In a walking humanoid of 69 kg, this part hangs the hip's yaw unit on the output of its roll unit. Measure from the point where the two axes cross at right angles. The roll output is a face 61 mm behind it, with a pilot 26 across and 2 high, six M6 threads on a 38 circle, a 6 mm dowel on the same circle, straight above the centre and midway between two threads, and a cable tube of 10 mm bore. The yaw unit, 100 across, stands with its mounting face 25 mm below the crossing. Its nose, 85 across, reaches 7 mm further down inside eight M4 threads on a 92 circle, the first 22.5 degrees from straight back, and its output, 8.5 mm below the mounting face, turns the leg. The leg brings up to 270 N m about the sideways axis and 150 N m about the roll axis. We need 300 a year, half for left hips and half for right, indoors.

Two faces at right angles have to stay square under 270 N m, so I mill the cradle in one piece from 7075. A ring 6.5 mm thick carries the yaw unit. That is half a millimetre less than the nose is long, so the turning output stays clear.

The upright on the roll output is 58 mm wide and 10 thick. Between the two, half a sleeve with a 3.5 mm wall runs round the back of the unit, with 0.5 mm of air, and braces the ring to the upright. The front half is left open.

The six M6 heads are sunk until 4 mm remains under them. At 270 N m the most loaded screw takes about 4 × 270 / (6 × 0.038) = 4.7 kN, which an M6 can hold. The cradle is symmetrical, so one drawing serves both hips. It is milled from above and below, then on both faces of the upright.

The model, in CadQuery:

```python
"""Hip cradle. A ring for the yaw unit, and half a sleeve that braces it to the upright on the roll unit."""

import math
import cadquery as cq

CLEAR = {4: 4.5, 6: 6.6}            # clearance holes
COUNTERBORE = {6: 11}
LEAD_IN = 0.4
TIGHT = 0.02                    # the dowel's hole is reamed this much over the dowel's size

YAW_D, YAW_NOSE, YAW_MOUNT = 100, 85, (92, 4, 8)
MEDIUM_OUTPUT, MEDIUM_PILOT = (38, 6, 6), 26
OUT = 8.5
TUBE_BORE = 10

ROLL_FACE, YAW_FACE, BRACKET = 61, -33.5, 6.5     # the two output faces; thickness of a bracket round a unit's nose
UPRIGHT = 10
WIDTH, TOP = 58, 29
SLEEVE_Z = -7
CRADLE_GRIP = 4

floor, front = YAW_FACE + OUT, ROLL_FACE - UPRIGHT

# The sleeve's sides run tangent from the ring to the corners of the upright
r = YAW_D / 2 + 4
a = math.atan2(ROLL_FACE, WIDTH / 2) - math.acos(r / math.hypot(WIDTH / 2, ROLL_FACE))
tx, ty = r * math.cos(a), r * math.sin(a)

part = (
    cq.Workplane("XY", origin=(0, 0, floor - BRACKET))
    .moveTo(tx, ty)
    .lineTo(WIDTH / 2, ROLL_FACE)
    .lineTo(-WIDTH / 2, ROLL_FACE)
    .lineTo(-tx, ty)
    .threePointArc((0, -r), (tx, ty))
    .close()
    .extrude(SLEEVE_Z - floor + BRACKET)
)

# Half a sleeve, open at the back
above_floor = cq.Workplane("XY", origin=(0, 0, floor))
part = part.cut(above_floor.center(0, -28).rect(120, 64).extrude(SLEEVE_Z - floor))
part = part.cut(
    cq.Workplane("XY", origin=(0, 0, floor)).circle((YAW_D + 1) / 2).extrude(SLEEVE_Z - floor)
)

# Seat of the yaw unit's nose, with a lead-in, and its screw holes
bracket = cq.Workplane("XY", origin=(0, 0, floor - BRACKET))
part = (
    part.cut(bracket.circle(YAW_NOSE / 2).extrude(BRACKET))
    .edges(cq.selectors.NearestToPointSelector((0, 0, floor)))
    .chamfer(LEAD_IN)
)
part = part.cut(
    cq.Workplane("XY", origin=(0, 0, floor - BRACKET))
    .polarArray(YAW_MOUNT[0] / 2, 180 / YAW_MOUNT[2], 360, YAW_MOUNT[2])
    .circle(CLEAR[YAW_MOUNT[1]] / 2)
    .extrude(BRACKET)
)

# Upright on the roll unit
upright = (
    cq.Workplane("XY", origin=(0, front, SLEEVE_Z))
    .box(WIDTH, UPRIGHT, TOP - SLEEVE_Z, centered=(True, False, False))
    .edges("|Y and >Z")
    .fillet(20)
)
part = part.union(upright)

# Pilot of the roll output, with a lead-in
part = (
    part.cut(cq.Workplane("XZ", origin=(0, ROLL_FACE, 0)).circle(MEDIUM_PILOT / 2).extrude(2.5))
    .faces(">Y")
    .edges("%CIRCLE")
    .edges(cq.selectors.RadiusNthSelector(0))
    .chamfer(LEAD_IN)
)
part = part.cut(
    cq.Workplane("XZ", origin=(0, ROLL_FACE, 0)).circle((TUBE_BORE + 1) / 2).extrude(UPRIGHT + 1)
)

# Output screws, with their heads on the ring's side
part = (
    part.copyWorkplane(cq.Workplane("XZ", origin=(0, front - 5, 0)))
    .polarArray(MEDIUM_OUTPUT[0] / 2, 0, 360, MEDIUM_OUTPUT[2])
    .cboreHole(
        CLEAR[MEDIUM_OUTPUT[1]],
        COUNTERBORE[MEDIUM_OUTPUT[1]],
        ROLL_FACE - CRADLE_GRIP - (front - 5),
        depth=UPRIGHT + 5,
    )
)

# The dowel that sets the cradle's angle on the roll output; it is as thick as the output's screws
part = part.cut(
    cq.Workplane("XZ", origin=(0, ROLL_FACE, 0))
    .center(0, MEDIUM_OUTPUT[0] / 2)
    .circle((MEDIUM_OUTPUT[1] + TIGHT) / 2)
    .extrude(UPRIGHT)
)

result = part
```
